A hose reel's driven end needs a shaft that also lets the oil through: 100 L/min go out in a 21 mm pipe along its axis and come back around that pipe. Measured outward from the middle of the reel's 6.35 mm end disc, which has a 62.2 mm hole, a 50 mm bearing's inner ring lies at 22 to 73.6 mm and a chain wheel's hub at 75 to 115. The hub has a 50 mm bore and a 14 mm keyway. Oil fittings with M36x1.5 threads, 12 mm long, seat at -12 and at 131 mm. The chain pulls with up to 4.45 kN at 101 mm and brings 540 N m. Forty a year, under cover.

Shaft and oil passage are one turned piece of S235, which welds to the reel's disc. Its 62 mm collar fills the disc's hole, and ends in a shoulder at 22 mm that stops the bearing. From there it is 50 mm through bearing and chain wheel.

The 30 mm bore leaves 360 mm² round the pipe, so the return runs at 4.6 m/s. At the bearing's middle the chain bends the shaft with 4.45 × 60 = 267 N m, or 25 MPa; torque adds 25 MPa of shear. Together that is 50 against a yield of 215 in bar this thick.

The keyseat is 14 x 40 mm and 5.5 mm deep, with 4.5 mm of wall over the bore for nearly all its length. The shaft's round leaves the seat's sides 4.5 mm high, so at full torque the key presses with 21.6 kN / (4.5 × 26) = 185 MPa, still under the yield. Each end is tapped M36x1.5, 14 mm deep; the outer thread starts 2 mm beyond the keyseat.

The model, in CadQuery:

```python
"""Wheel stub."""

import cadquery as cq

FINE = 1.5  # pitch of the M36 threads
RUNOUT = 2  # pitches drilled beyond a blind thread
MID_U = 924
RING_US = (155, 883)
REEL_SHAFT, REEL_COLLAR = 50, 62
STAND_US = (114, MID_U)
INSERT_IN = 19
REEL_CHAIN_U = 984
WHEEL_HUB = (-26, 14)
STUB_END, STUB_BORE, STUB_THREAD, STUB_TAP = 1014, 30, 36, 14


def turn(*profile):
    """Revolves a profile of (radius, height) about z."""
    return cq.Workplane("XZ").polyline(profile).close().revolve(360, (0, 0), (0, 1))


def keyseat(width, length, depth, r, z):
    """A round-ended seat for a DIN 6885 key, on the +x side of a shaft of radius r."""
    return cq.Workplane("YZ", origin=(r - depth, 0, z)).slot2D(length, width, 90).extrude(depth + 1)


WHEEL_KEY_U, WHEEL_KEY_L = REEL_CHAIN_U + sum(WHEEL_HUB) / 2, 40
STUB_START = RING_US[1] - 12


def make_wheel_stub():
    """Hollow: pressure oil runs in a pipe along its axis, and the return round it. The middle of the reel's disc is at z = 883, and z points outward."""
    r, collar, shoulder, start, end = REEL_SHAFT / 2 - 0.01, REEL_COLLAR / 2, STAND_US[1] - INSERT_IN, STUB_START, STUB_END
    thread, core, bore, floor = STUB_THREAD / 2, (STUB_THREAD - FINE) / 2, STUB_BORE / 2, STUB_TAP + RUNOUT * FINE
    port = [(bore, floor), (core, floor), (core, STUB_TAP), (thread, STUB_TAP), (thread, 0)]
    stub = turn(
        *[(x, start + z) for x, z in port],
        (collar - 1, start),
        (collar, start + 1),
        (collar, shoulder),
        (r, shoulder),
        (r, end - 1),
        (r - 1, end),
        *[(x, end - z) for x, z in port[::-1]],
    )
    return stub.cut(keyseat(14, WHEEL_KEY_L, 5.5, REEL_SHAFT / 2, WHEEL_KEY_U))


result = make_wheel_stub()
```
